This part locates the inlet end of a 40 mm fan in its tray and backs up the connector board behind it. Datum: centre plane (x), fan outlet face (y), bay floor (z).

- Fan: inlet face at y 56, axis at z 20.7, bore 37.9 to stay open. Lower holes at x ±16, z 4.7, 4.5 deep, narrowing from 3.5 to 3.2.
- Tray: floor top at z 0.7; folded cradles outside x ±16.3, open from y 57.1 to 63.7, with walls up to z 8.2. The front walls are cut away above z 2.9 out to x ±18, to let the pegs through.
- Board: underside at z 8, on 4.2 mm standoffs at x ±9.3, y 68. A 1 mm plate lies on the floor round them.
- Key blade: outer face at x -14.3, up to z 14.7, from y 64.7; it needs backing sideways.
- Eight 0.9 mm leads come from under the fan near x -11.4 and must be held.

Plugging in pushes the board toward the fan with 12 N. V-0, up to 60 °C, fitted without tools, 100,000 a year.

One moulding in PC-ABS V-0 does the locating, bracing and lead holding. Two cored blocks sit in the cradles. From each a tapered split peg snaps into a fan hole and fills it, with a barb on the outer leg only.

A shoulder beside each peg bears on the fan's face. Webs 2.2 mm thick run back from the blocks to bosses round the standoffs, with about 0.15 mm of clearance. When the board is pushed, the load passes through them into the fan, and the thin floor does not bend alone. The bosses fill the height from 1.7 to 8 mm, so the part is shut in under the board.

A yoke 2 mm thick joins the blocks under the inlet. It is cut to a radius of 18.8 mm, which leaves the bore all but clear. An eye in it holds the leads in two rows of four, pressed in through a 0.8 mm slit.

Each block also carries a post with a shelf. The left shelf reaches back beside the key blade, 0.2 mm from it, and braces it.

The model, in FreeCAD:

```python
"""Shoe. Bears on the fan and holds its rear end down. z = 0 is the height of the pegs."""

import math
import FreeCAD as App
import Part
from FreeCAD import Vector

FAN = 40
HOLE_PITCH = 32
FAN_HOLE = 3.5
OUTLET_L, INLET_L = 26, 30
FAN_L = OUTLET_L + INLET_L
END_FLANGE = 4.5
PIN_HOLE = 3.2
PIN_D = 3.1
BARB = 0.42
WEDGE = 30
PEG_PRESS = 0.08
T = 0.7
AXIS_Z = FAN / 2 + T
PEG_Z = AXIS_Z - HOLE_PITCH / 2
STANDOFF_D = 4.2
STANDOFF_L = 8
BOARD_SCREW_X = 9.3
BOARD_SCREW_Y = 68
KEY_X = -14.3
KEY_T = 1
STANDOFF_HOLE = STANDOFF_D + 0.3
SHOE_X, SHOE_Y, SHOE_TOP, SHELF_Z, SHELF_REAR, SHELF_LEAN = (13.6, 19.8), (57.4, 63.3), 8.6, (10.6, 11.9), 67.2, 0.06
YOKE_R, YOKE_T, YOKE_TOP, WEB_T = 18.8, 2, 7, 2.2  # the yoke joins the shoe's blocks under the inlet, and webs tie them to the bosses
CLIP_AT, CLIP_SIZE, CLIP_SLIT = (-11.4, 2.6), (3.8, 1.9), 0.8  # the eye in the yoke that grips the leads
BOARD_Z = STANDOFF_L

Y = Vector(0, 1, 0)


def span(xs, ys):
    """The corners of a rectangle between two values of x and two of y."""
    return [(xs[0], ys[0]), (xs[1], ys[0]), (xs[1], ys[1]), (xs[0], ys[1])]


def outline(corners, z):
    """A closed wire through corners (x, y) at z."""
    points = [Vector(x, y, z) for x, y in corners]
    return Part.makePolygon(points + points[:1])


def tapered(corners, z, h, angle):
    """A solid from counterclockwise corners at z, h high or deep, narrowing by angle."""
    inset = abs(h) * math.tan(math.radians(angle))
    base = [Vector(x, y, z) for x, y in corners]
    normals = [Vector(a.y - b.y, b.x - a.x, 0).normalize() for a, b in zip(base, base[1:] + base[:1])]
    end = [
        p + (m + n) * (inset / (1 + m.dot(n))) + Vector(0, 0, h)
        for p, m, n in zip(base, normals[-1:] + normals[:-1], normals)
    ]
    loops = [base, end] + [[base[i - 1], base[i], end[i], end[i - 1]] for i in range(len(base))]
    return Part.Solid(Part.Shell([Part.Face(Part.makePolygon(loop + loop[:1])) for loop in loops]))


def drafted(corners, top, floor):
    """A solid from z = 0 up to top and down to floor, narrowing by a degree both ways."""
    return tapered(corners, 0, top, 1).fuse(tapered(corners, 0, floor, 1))


def turned(profile):
    """A profile of points (radius, y) revolved about the y axis."""
    points = [Vector(0, y, r) for r, y in profile]
    return Part.Face(Part.makePolygon(points + points[:1])).revolve(Vector(0, 0, 0), Y, 360)


def split_peg(ds, grip, press, slit):
    """A split peg from y = 0 along -y, with a barb toward +x. The barb's wedge is drawn by press into the rim of its hole."""
    rim, slope, tip = PIN_HOLE / 2 + press, math.tan(math.radians(WEDGE)), -grip - 2
    wedge = lambda r: (r, -grip - (r - rim) * slope)
    barb = turned([
        (1, -grip),
        wedge(PIN_D / 2 - 0.1),
        wedge(PIN_HOLE / 2 + BARB),
        (PIN_HOLE / 2 + BARB, -grip - 0.5),
        (1, tip + 0.1),
    ]).common(Part.makeBox(2 * PIN_HOLE, 6, 1.2, Vector(0, -grip - 3, -0.6)))
    slot = Part.makeBox(slit, 2 - tip, 2 * PIN_HOLE, Vector(-slit / 2, tip - 1, -PIN_HOLE))
    body = turned([(0, 0), (ds[0] / 2, 0), (ds[1] / 2, -grip), (ds[1] / 2 - 0.05, tip + 1), (1.1, tip), (0, tip)])
    return body.fuse(barb).cut(slot)


def lead_clip(y, length):
    """The eye in the shoe's yoke, from y along +y. The leads are pressed in one by one through the slit under it."""
    slit_l = CLIP_AT[1] - T
    x, z = CLIP_AT[0], CLIP_AT[1] - PEG_Z
    eye = Part.makeBox(CLIP_SIZE[0], length, CLIP_SIZE[1], Vector(x - CLIP_SIZE[0] / 2, y, z - CLIP_SIZE[1] / 2))
    eye = eye.makeFillet(0.6, [e for e in eye.Edges if e.BoundBox.YLength > length - 0.01])
    return eye.fuse(Part.makeBox(CLIP_SLIT, length, slit_l, Vector(x - CLIP_SLIT / 2, y, z - slit_l)))


(x0, x1), (y0, y1), top, floor = SHOE_X, SHOE_Y, SHOE_TOP - PEG_Z, T - PEG_Z
shelf, post, boss = SHELF_Z[0] - PEG_Z, (0.1 - KEY_X, x1 - 0.2), (BOARD_SCREW_X, BOARD_SCREW_Y)

yoke = drafted(span((-x0 - 1, x0 + 1), (y0, y0 + YOKE_T)), YOKE_TOP - PEG_Z, floor)
yoke = yoke.cut(lead_clip(FAN_L, y1 - FAN_L))
yoke = yoke.cut(Part.makeCylinder(YOKE_R, y1 - FAN_L, Vector(0, FAN_L, AXIS_Z - PEG_Z), Y))

shoe = drafted(span(SHOE_X, SHOE_Y), top, floor)
floor_edges = [e for e in shoe.Edges if e.BoundBox.ZMax < floor + 0.01]
shoe = shoe.makeFillet(3.8, [max(floor_edges, key=lambda e: e.CenterOfMass.x)])

# web and boss, shut in between the plate on the floor and the board
boss_top, boss_floor = BOARD_Z - PEG_Z, T + KEY_T - PEG_Z
web = [
    (x0 + 1, y1 - 0.7 - 1.5 * WEB_T),
    (x0 + 1, y1 - 0.7),
    (boss[0] + 0.6 * WEB_T, boss[1] - 0.7),
    (boss[0] - 0.2 * WEB_T, boss[1] - 2),
]
shoe = shoe.fuse(drafted(web, boss_top - 0.3, boss_floor + 0.3))
draft = math.tan(math.radians(1))
boss_above = Part.makeCone(3.5, 3.5 - boss_top * draft, boss_top, Vector(*boss, 0))
boss_below = Part.makeCone(3.5 + boss_floor * draft, 3.5, -boss_floor, Vector(*boss, boss_floor))
shoe = shoe.fuse(boss_above.fuse(boss_below))
standoff_hole = Part.makeCone(
    STANDOFF_HOLE / 2 + 0.06, STANDOFF_HOLE / 2, BOARD_Z - T - KEY_T, Vector(*boss, boss_floor)
)
shoe = shoe.cut(standoff_hole)

pocket = tapered(span((x0 + 1.4, x1 - 1.4), (y0 + 1.4, y1 - 1.4)), top, -5, 1.5)
shoe = shoe.cut(pocket)

# post and shelf; the left ones brace the key blade
near, far = post[0] + 0.1, post[1] - 0.1
post_foot = outline(span(post, (y1 - 1.2, y1)), 0)
post_head = outline(span((near, far), (y1 - 1.1, y1 + SHELF_LEAN * shelf)), shelf)
shoe = shoe.fuse(Part.makeLoft([post_foot, post_head], True))
shelf_outline = outline(
    [(near, y1 - 1.1), (far, y1 - 1.1), (far, y1 + 0.6), (near + 0.6, SHELF_REAR), (near, SHELF_REAR)], shelf
)
shoe = shoe.fuse(Part.Face(shelf_outline).extrude(Vector(0, 0, SHELF_Z[1] - SHELF_Z[0])))

# a tapered peg fills the flange's hole
peg = split_peg((FAN_HOLE, PIN_HOLE), END_FLANGE, PEG_PRESS, 1)
shoe = shoe.fuse(peg.translated(Vector(HOLE_PITCH / 2, FAN_L, 0)))

# its outer leg springs from the block, and a shoulder on the inner one bears on the fan
root_l = y0 + 0.2 - FAN_L
root = Part.makeCylinder(FAN_HOLE / 2, root_l, Vector(HOLE_PITCH / 2, FAN_L, 0), Y)
root = root.cut(
    Part.makeBox(1, root_l, FAN_HOLE + 1, Vector(HOLE_PITCH / 2 - 0.5, FAN_L, -(FAN_HOLE + 1) / 2))
)
shoulder = Part.makeBox(HOLE_PITCH / 2 - 0.5 - x0, root_l, 5, Vector(x0, FAN_L, -2.5))
shoe = shoe.fuse(root).fuse(shoulder)

shoe = shoe.fuse(shoe.mirror(Vector(0, 0, 0), Vector(1, 0, 0))).fuse(yoke).removeSplitter()

result = shoe
Part.show(result)
```
